We need the outer wall of a robot-mounted vacuum gripper, 600 a year. It links the top plate to the base and carries about 150 N downward. Datum: centre of the lower edge, z up.

The base fills the bottom: 91.8 x 105.8 mm to z 8.4, then 89.8 x 103.8 to z 14, with an O-ring 0.5 mm proud at z 11.4. Its lower corners are R8.9, but R4.9 at +x +y; the upper ones are R7.9. M2.5 threads at z 4.3: x ±10 on the short sides, y ±14.5 and ±34.5 on the long.

The contents reach x ±42, y ±46.5 and z 76, but not in the corners or near (0, ±50). On top, the plate's M4 screws at (±42.5, ±50) reach 6.7 mm down, its 3 mm dowel at (0, 50) 8.8 mm. An M16 x 1.5 cable gland enters at -x, z 55, with a 16 x 1 mm O-ring in a countersink under its hexagon. Splashes and dust must stay out.

Wall, screw columns and ribs can all run the full height, so one extruded section gives them together. At this volume a simple die in 6063 is justified. Each piece is sawn, milled at both ends to 78.5 mm, drilled from the sides and anodised.

The section is 97 x 111 mm with a 4 mm wall. Corner columns of 4.3 mm radius leave 2.3 mm of metal round the M4 threads. Two ribs stand at (0, ±50), and only the +y one is drilled. A plate put on the wrong way round then rests on its dowel, 8.8 mm high, and its screws cannot all start.

At the bottom the wall is milled to 3.5 mm for the O-ring and to 2.5 mm for the skirt below it. A 30° ramp between the two presses the ring in gradually. One R5 skirt corner keys the base. The twelve holes are countersunk, so the screws pull the thin skirt onto the base.

The part in build123d (millimetres):

```python
"""Housing."""

import math
from collections import namedtuple
from build123d import *

Thread = namedtuple("Thread", "d pitch core clear")
M25 = Thread(2.5, 0.45, 2.05, 2.9)
M4 = Thread(4, 0.7, 3.3, 4.5)
GLAND_THREAD = Thread(16, 1.5, 14.5, 16.5)  # cable entry M16 x 1.5, EN 62444
DRILL_POINT = 118
LEAD_IN = 0.4
TAP_LEAD, TAP_ROOM = 2, 1.5  # in pitches: the lead of a bottoming tap beyond the full thread, and the hole under its tip
DOWEL_L = 14
BODY_X, BODY_Y, BODY_H, BODY_R = 97, 111, 86, 5
WALL, COLUMN_R, COLUMN_BLEND = 4, 4.3, 2
LID_T = 7.5
CORNER_X = 42.5
CORNER_Y = 50
SIDE_Z, SIDE_PAIR, SIDE_PAIR_Y, SIDE_SINK = 4.3, 20, 24.5, 4.8
KEY_SEAT, KEY_HOLE = 4, 4  # the top plate's dowel enters the one rib that is drilled; turned round, it stands on the other, and the screws cannot all reach their threads
HOUSING_H = BODY_H - LID_T
GLAND_Z = 55  # over the housing's lower edge
GLAND_SINK = 18.8
BASE_T = 14
REBATE_WALL, REBATE_R, SKIRT_WALL, SKIRT_H, RAMP_ANGLE = 3.5, 8, 2.5, 8.6, 30
KEY_CORNER_R = 5  # one corner of flange and skirt is fuller, so that the housing fits one way only
RAMP_W = REBATE_WALL - SKIRT_WALL
DOWN = (0, 0, -1)
RISING = (Align.CENTER, Align.CENTER, Align.MIN)
SIDES = (1, -1)


def corners(x, y, about=0):
    return [(about + x, y), (about - x, y), (about - x, -y), (about + x, -y)]


def side_points(width, length):
    """The twelve side screws on the faces of a box: (point, direction inward)."""
    pair = [s * SIDE_PAIR / 2 for s in SIDES]
    narrow = [((x, s * length / 2, SIDE_Z), (0, -s, 0)) for s in SIDES for x in pair]
    wide = [((s * width / 2, t * SIDE_PAIR_Y + y, SIDE_Z), (-s, 0, 0)) for s in SIDES for t in SIDES for y in pair]
    return narrow + wide


CORNER_SCREWS = corners(CORNER_X, CORNER_Y)
RIBS = [(0, s * CORNER_Y) for s in SIDES]
KEY_AT = RIBS[0]
Drilling = namedtuple("Drilling", "at along d depth thread thread_depth sink flat reamed", defaults=(None, 0, 0, False, False))


def tapped(at, along, thread, full_thread, depth=None, flat=False):
    tip = round(full_thread + TAP_LEAD * thread.pitch, 1)
    return Drilling(at, along, thread.core, depth or math.ceil(10 * (tip + TAP_ROOM * thread.pitch)) / 10, thread, tip, thread.d + LEAD_IN, flat)


HOUSING_TOP_HOLES = [
    *[tapped((x, y, HOUSING_H), DOWN, M4, 8) for x, y in CORNER_SCREWS],
    Drilling((*KEY_AT, HOUSING_H), DOWN, KEY_HOLE, DOWEL_L - KEY_SEAT, sink=KEY_HOLE + LEAD_IN),
]
HOUSING_SIDE_HOLES = [Drilling(at, along, M25.clear, SKIRT_WALL + 1, sink=SIDE_SINK) for at, along in side_points(BODY_X, BODY_Y)]
GLAND_HOLE = Drilling((-BODY_X / 2, 0, GLAND_Z), (1, 0, 0), GLAND_THREAD.clear, WALL + 1, sink=GLAND_SINK)


def point_length(d):
    return d / 2 / math.tan(math.radians(DRILL_POINT / 2))


def drill(holes):
    """Cuts the holes of a table into the part that is being built."""
    for hole in holes:
        with Locations(Plane(hole.at, z_dir=hole.along)):
            Cylinder(hole.d / 2, hole.depth, align=RISING, mode=Mode.SUBTRACT)
            if hole.thread:
                Cylinder(hole.thread.d / 2, hole.thread_depth, align=RISING, mode=Mode.SUBTRACT)
            if hole.sink:
                Cone(hole.sink / 2, 0, hole.sink / 2, align=RISING, mode=Mode.SUBTRACT)
            if not hole.flat:
                with Locations((0, 0, hole.depth)):
                    Cone(hole.d / 2, 0, point_length(hole.d), align=RISING, mode=Mode.SUBTRACT)


def rounded_rectangle(width, length, radius, inset=0):
    with BuildSketch() as outline:
        RectangleRounded(width - 2 * inset, length - 2 * inset, radius - inset)
    return outline.sketch


def body_outline(inset=0):
    return rounded_rectangle(BODY_X, BODY_Y, BODY_R, inset)


def rebate_outline(inset=0):
    return rounded_rectangle(BODY_X - 2 * REBATE_WALL, BODY_Y - 2 * REBATE_WALL, REBATE_R, inset)


def skirt_outline(inset=0):
    """The inside of the housing's skirt, with the key corner at +x +y."""
    with BuildSketch() as skirt:
        add(rebate_outline(inset - RAMP_W))
        RectangleRounded(BODY_X / 2 - SKIRT_WALL - inset, BODY_Y / 2 - SKIRT_WALL - inset, KEY_CORNER_R - inset, align=Align.MIN)
    return skirt.sketch


def room_outline(inset=0):
    """The inside of the housing's profile, with a screw column in each corner and a rib on each narrow side."""
    x, y, r = BODY_X / 2 - WALL - inset, BODY_Y / 2 - WALL - inset, COLUMN_R + inset
    with BuildSketch() as room:
        Rectangle(2 * x, 2 * y)
        with Locations(*corners(CORNER_X + r, CORNER_Y + r)):
            RectangleRounded(4 * r, 4 * r, r, mode=Mode.SUBTRACT)
        with Locations(*RIBS):
            Circle(r, mode=Mode.SUBTRACT)
        offset(amount=inset - COLUMN_BLEND)
        offset(amount=COLUMN_BLEND - inset)
    return room.sketch


with BuildPart() as housing:
    extrude(body_outline(), HOUSING_H)
    extrude(room_outline(), HOUSING_H, mode=Mode.SUBTRACT)
    extrude(rebate_outline(), BASE_T, mode=Mode.SUBTRACT)  # seat of the base
    extrude(Pos(Z=SKIRT_H) * rebate_outline(-RAMP_W), RAMP_W / math.tan(math.radians(RAMP_ANGLE)), taper=RAMP_ANGLE, mode=Mode.SUBTRACT)
    extrude(skirt_outline(), SKIRT_H, mode=Mode.SUBTRACT)
    chamfer(housing.faces().sort_by(Axis.Z)[0].inner_wires()[0].edges(), LEAD_IN)
    drill(HOUSING_TOP_HOLES + HOUSING_SIDE_HOLES + [GLAND_HOLE])

result = housing.part
```
